Two of the four rotors on our 78 g drone turn counter-clockwise, seen from above. Please design their propeller.

It sits on a plain 1 mm steel shaft that stands 4 mm above the motor's flat cap. It must go on and come off from above by hand, and never fly off. A guard surrounds it at a radius of 23.8 mm. At 23 mm radius a brace of the frame reaches 0.7 mm above the cap's face, and it falls away inward; stay at least 1 mm over it.

In hover each propeller lifts 0.19 N at 25,500 rpm, and the air passes the disc at about 7 m/s. Full throttle is 39,500 rpm, 3 mN m and about 0.45 N. Blades will strike carpets and curtains, from 0 to 40 °C. Yearly need: 60,000.

Blades that hit things should bend and spring back, so I mould them in PA6.

A diameter of 45 mm leaves 1.3 mm to the guard. The three blades are pitched about 22° at 10 mm radius and 12° at the tip. At 14 mm the blade moves at 37 m/s in hover and the air comes in at 11°, so 19° there leaves 8° of incidence. The sections are cambered, about 1.0 mm thick at the root (1.2 mm measured upright) and 0.8 mm at the tip, with edges of 0.2 to 0.25 mm that still fill. The tips pass about 2 mm above the cap's face, clear of the brace.

The hub is 4.6 mm across. Its blind bore is 4.3 mm deep, so the hub seats on the cap before the shaft bottoms. Three flats, 0.91 mm across as an inscribed circle, are crushed on the 1 mm shaft behind a conical lead-in. I expect them to hold about 20 N, to be tested.

The part in build123d (millimetres):

```python
"""Propeller CCW."""

import math
from functools import cache
from build123d import *

DRAFT = 1.2
CAP_TOP = 8.7
SHAFT_D, SHAFT_Z, SHAFT_PRESS, HUB_BORE = 1, (-1.3, 12.7), 0.09, 1.25
HUB_D, HUB_H, HUB_DOME, BLADES, PROP_D = 4.6, 4.6, 1, 3, 45  # of nylon, since the shop moulds no polycarbonate under 1 mm
BLADE = [(1.5, (1.1, 3.8), (-1.1, 2.1), 1.2), (3.4, (1.8, 4), (-1.7, 1.6), 1.2), (6, (3.2, 4.2), (-3.5, 0.9), 1), (10, (4.1, 4.2), (-4.4, 0.8), 0.9),
         (14, (4.1, 4), (-4.3, 1.1), 0.85), (18.5, (3.6, 3.6), (-3.5, 1.7), 0.85), (22.8, (2.7, 3.3), (-2.5, 2.2), 0.8)]
AEROFOIL = [(0.03, 0.62), (0.12, 0.88), (0.33, 1), (0.66, 0.9), (0.88, 0.66)]  # share of the chord, and of the thickness
BLADE_EDGE, CAMBER = 0.25, 0.05


def tan(degrees):
    return math.tan(math.radians(degrees))


def post(x, y, d, z0, z1, degrees=DRAFT):
    """A round post or hole, d across at z0, that narrows toward z1."""
    place, h = Plane((x, y, z0), z_dir=(0, 0, z1 - z0)), abs(z1 - z0)
    return Solid.make_cone(d / 2, d / 2 - h * tan(degrees), h, place) if degrees else Solid.make_cylinder(d / 2, h, place)


def mean_line(row):
    """The cambered middle of a blade's section, from the leading to the trailing edge."""
    radius, (y0, z0), (y1, z1), _ = row
    return Edge.make_three_point_arc((radius, y0, z0), (radius, (y0 + y1) / 2, (z0 + z1) / 2 + CAMBER * (y0 - y1)), (radius, y1, z1))


@cache
def make_propeller_ccw():
    sections = []
    for row in BLADE:
        stations = [(0, BLADE_EDGE), *((at, share * row[-1]) for at, share in AEROFOIL), (1, BLADE_EDGE)]
        top, bottom = ([mean_line(row) @ at + Vector(0, 0, k * thick / 2) for at, thick in stations] for k in (1, -1))
        sections.append(Wire([Edge.make_spline(top), Edge.make_line(top[-1], bottom[-1]), Edge.make_spline(bottom[::-1]), Edge.make_line(bottom[0], top[0])]))
    blade = Solid.make_loft(sections) & Solid.make_cylinder(PROP_D / 2, 8)
    with BuildPart() as propeller:
        Cylinder(HUB_D / 2, HUB_H + HUB_DOME, align=(Align.CENTER, Align.CENTER, Align.MIN))
        fillet(propeller.edges().sort_by(Axis.Z)[-1], HUB_DOME + 0.5)
        with PolarLocations(0, BLADES):
            add(blade)
        # three flats in the bore are crushed on the 1 mm shaft, behind a lead-in; damp and relaxed they should still hold about 20 N, 44 times the full thrust, which is to be tested
        with BuildSketch():
            Circle(HUB_BORE / 2)
            RegularPolygon((SHAFT_D - SHAFT_PRESS) / 2, BLADES, major_radius=False, mode=Mode.INTERSECT)
        extrude(amount=SHAFT_Z[1] - CAP_TOP + 0.3, mode=Mode.SUBTRACT)
        add(post(0, 0, HUB_BORE + 0.3, 0, 0.4, 45), mode=Mode.SUBTRACT)
    return propeller.part


result = make_propeller_ccw()
```
